Fingertips lift a coffee pot's lid by a two-piece knob, and this is the lower piece, which joins the lid to the knob's cap. It stands on a flat 14.6 mm across at the lid's centre; the cap, 24.8 mm in inside diameter, has its top 12 mm above that flat and a band that comes down to 6.5 mm above it. It must leave a hold for fingertips under the band and bear about 4 N from any side, the push that tips the full pot when the lid is open, with steam below and daily dishwashing, in 50,000 pots a year.

The load is small, so the shape follows from the hold and the joints. I use a thin cup of 0.6 mm stainless steel 304, drawn in two strokes, trimmed, tumbled and polished before the lid and the cap crowd its waist.

The floor is 15 mm across before its edge is rounded, which leaves a flat of about 13.6 mm, within the lid's seat. One spot weld through it holds the knob, so the lid needs no hole.

From the floor the wall flares to a waist of 9.5 mm radius and on to 12.4 mm. The narrow lower part lets fingertips in under the cap's band. The cup never narrows toward its rim, so it leaves the punch freely.

The rim is upright from about 6.5 to 10.8 mm height. That gives the cap a 4.3 mm lap to slip over and be sealed on, and leaves 0.6 mm beneath its top.

The part in CadQuery (millimetres):

```python
"""Knob base."""

from math import atan2, cos, pi, radians, sin, tan
import cadquery as cq

WALL = 0.6  # sheet of the knob's base and cap
KNOB_D = 26
KNOB_H = 12
KNOB_EDGE_R = 1.2
KNOB_SEAT_D, KNOB_WAIST, KNOB_WAIST_R, KNOB_FLARE = 15, (9.5, 3.5), 5, 40


def knob_base_solid(inset=0):
    """The knob's base, filled up to the rim: floor, flaring waist and rim, all moved inward by the inset."""
    rim, top = KNOB_D / 2 - WALL, KNOB_H - KNOB_EDGE_R
    seat = KNOB_SEAT_D / 2
    waist_x, waist_z = KNOB_WAIST
    flare = radians(KNOB_FLARE)

    corners = [(seat, 0), KNOB_WAIST, (rim, waist_z + (rim - waist_x) * tan(flare))]
    radii = [KNOB_EDGE_R, KNOB_WAIST_R, KNOB_EDGE_R]
    # slopes of the floor, the waist, the flare and the rim
    slopes = [0, atan2(waist_z, waist_x - seat), flare, pi / 2]

    outline = cq.Workplane("YZ").moveTo(0, inset)
    for (x, z), radius, a, b in zip(corners, radii, slopes, slopes[1:]):
        setback = radius * tan(abs(b - a) / 2)
        start = (x - setback * cos(a) - inset * sin(a), z - setback * sin(a) + inset * cos(a))
        end = (x + setback * cos(b) - inset * sin(b), z + setback * sin(b) + inset * cos(b))
        outline = outline.lineTo(*start).tangentArcPoint(end, relative=False)

    return (
        outline.lineTo(rim - inset, top)
        .lineTo(0, top)
        .close()
        .revolve(360, (0, 0, 0), (0, 1, 0))
    )


result = knob_base_solid().cut(knob_base_solid(WALL))
```
